A hollow shaft carries a wrist drive along a robot's forearm: 16 N·m rated, 40 N·m peak, up to 3,020 rpm. Datum: the wrist centre, z rearward.

Outside it:
- bevel gear, bore 40, z = 259.5 to 283, keyed
- bearing 40 x 68 x 15 at 283, which locates the shaft
- oil seal 40 x 55 x 7 at 302
- bearing 40 x 52 x 7 at 520, inside another tube of 51 mm bore (z = 375 to 1,633)
- belt pulley, bore 40, 1,636 to 1,664, keyed
- bearing 35 x 62 x 14 at 1,670, floating endwise

Inside it a 20 mm shaft turns on its own:
- bearing 20 x 32 x 7 at 261
- seal 20 x 30 x 7 at 269
- needle bearing in a 29.4 mm sleeve, 945 to 975, bonded in

The aluminium forearm grows 0.6 mm more than steel as it warms. 500 a year.

Whirling decides, not torque. A 40 mm tube with a 29.6 mm bore, free over the 1,153 mm between its middle and rear bearings, whirls alone at about 4,500 rpm. The inner shaft's weight lowers that to an estimated 4,200, still above 3,020. At the circlip's groove, 37.5 mm across, 40 N·m gives only 6 MPa of shear.

So plain C45 tube will do, sawn to 1,423 mm and ground. The outside is 39.98 mm, which lets the middle bearing slide as the forearm warms. The front journal, at 40.01 mm, grips its bearing. A round groove behind the front bearing takes a wire circlip, and locates the tube there. The rear is turned down to 35.01 mm, with a shoulder for its bearing.

The front bore is opened to 32 and 30 mm for bearing and seal. That leaves little wall under the gear's key, so both keyseats are only 2.5 mm deep, for low keys. The track of the outer seal is induction-hardened. A 3 mm hole at z = 960 admits the compound that bonds the sleeve.

The model, in FreeCAD:

```python
"""A5 tube."""

import FreeCAD as App
import Part
from FreeCAD import Vector

FOREARM_LENGTH = 1275
DRILL_POINT = 0.3  # of its diameter, at 118 degrees
BEARING_FIT = 0.01
TIGHT = 0.02
KEY_W, KEY_H, KEY_LENGTH, KEY_SUNK = 6, 4, 20, 2.5  # DIN 6885-3, the low form for thin walls; sized for the torque, and hubs are keywayed to suit
CLIP_GROOVE, CLIP_SLOT = 37.5, 3  # DIN 7993 A 40, in a round groove
ARM_REAR = 392
PULLEY_W = 28
BELT_X = (327, 361)  # front faces of the A4 and A5 pulleys
WRIST_APEX, WRIST_PLATE = 215, 283
GEAR_LIP = (29.5, 46)
PILOT_BEARING = (20, 32, 7)
PLATE_BEARING = (40, 68, 15)
SHAFT_SEAL = (20, 30, 7)
LARGE_BEVEL_KEY_Z = 57.7
STEADY_BEARING = (20.05, 26, 20)
STEADY_Z = 950
SHAFT_LEAD_IN = (0.5, 2)
END_BEARING, END_Z = (35, 62, 14), FOREARM_LENGTH + ARM_REAR + 3
END_JOURNAL = END_BEARING[0] + BEARING_FIT
TUBE_CLIP_Z = WRIST_PLATE + PLATE_BEARING[2] + 1.15  # the wire lies in the ring's chamfer; from there to the rear shoulder the tube is g6, and slides in its middle bearing as the arm warms; the rear bearing is pressed on, and floats in its housing

D = 40 - TIGHT
BORE = 29.6
JOURNAL = 40 + BEARING_FIT
Z0, Z1 = WRIST_APEX + GEAR_LIP[1], END_Z + END_BEARING[2]
KEYS = [WRIST_APEX + LARGE_BEVEL_KEY_Z, FOREARM_LENGTH + BELT_X[1] + PULLEY_W / 2]
PILOT_END = Z0 + PILOT_BEARING[2]
SHAFT_SEAL_Z = PILOT_END + 1 + SHAFT_SEAL[2]
SEATS = [(PILOT_BEARING[1], Z0, PILOT_END), (SHAFT_SEAL[1], PILOT_END, SHAFT_SEAL_Z)]


def keyseat(d, z):
    x = round(d) / 2 - KEY_SUNK
    r = KEY_W / 2
    low, high = z - KEY_LENGTH / 2, z + KEY_LENGTH / 2
    a, b = Vector(x, -r, low + r), Vector(x, -r, high - r)
    c, e = Vector(x, r, high - r), Vector(x, r, low + r)
    slot = Part.Wire([
        Part.LineSegment(a, b).toShape(),
        Part.Arc(b, Vector(x, 0, high), c).toShape(),
        Part.LineSegment(c, e).toShape(),
        Part.Arc(e, Vector(x, 0, low), a).toShape(),
    ])
    return Part.Face(slot).extrude(Vector(KEY_H, 0, 0))


def shaft_outline():
    """Radius and z along a long shaft, with a stoned lead-in at each end; a front journal ends in the groove of its circlip, a rear one at a shoulder."""
    less, long = SHAFT_LEAD_IN
    return [
        ((JOURNAL - less) / 2, Z0),
        (JOURNAL / 2, Z0 + long),
        (JOURNAL / 2, TUBE_CLIP_Z),
        (D / 2, TUBE_CLIP_Z),
        (D / 2, END_Z),
        (END_JOURNAL / 2, END_Z),
        (END_JOURNAL / 2, Z1 - long),
        ((END_JOURNAL - less) / 2, Z1),
    ]


bore_outline = [(d / 2, z) for d, low, high in SEATS for z in (low, high)]
bore_outline += [(BORE / 2, SHAFT_SEAL_Z), (BORE / 2, Z1)]

points = [Vector(r, 0, z) for r, z in shaft_outline() + bore_outline[::-1]]
profile = Part.Face(Part.makePolygon(points + points[:1]))
shaft = profile.revolve(Vector(0, 0, 0), Vector(0, 0, 1), 360)

shaft = shaft.cut(Part.makeTorus((CLIP_GROOVE + CLIP_SLOT) / 2, CLIP_SLOT / 2, Vector(0, 0, TUBE_CLIP_Z)))

for z in KEYS:
    shaft = shaft.cut(keyseat(D, z))

# retaining compound for the steady goes in here
shaft = shaft.cut(Part.makeCylinder(3 / 2, 6 + 1, Vector(D / 2 + 1, 0, STEADY_Z + STEADY_BEARING[2] / 2), Vector(-1, 0, 0)))

# the drill's point leads the seal in
drill_d = PILOT_BEARING[1] - 0.5
shaft = shaft.cut(Part.makeCone(drill_d / 2, 0, DRILL_POINT * drill_d, Vector(0, 0, PILOT_END - 0.1)))

result = shaft
Part.show(result)
```
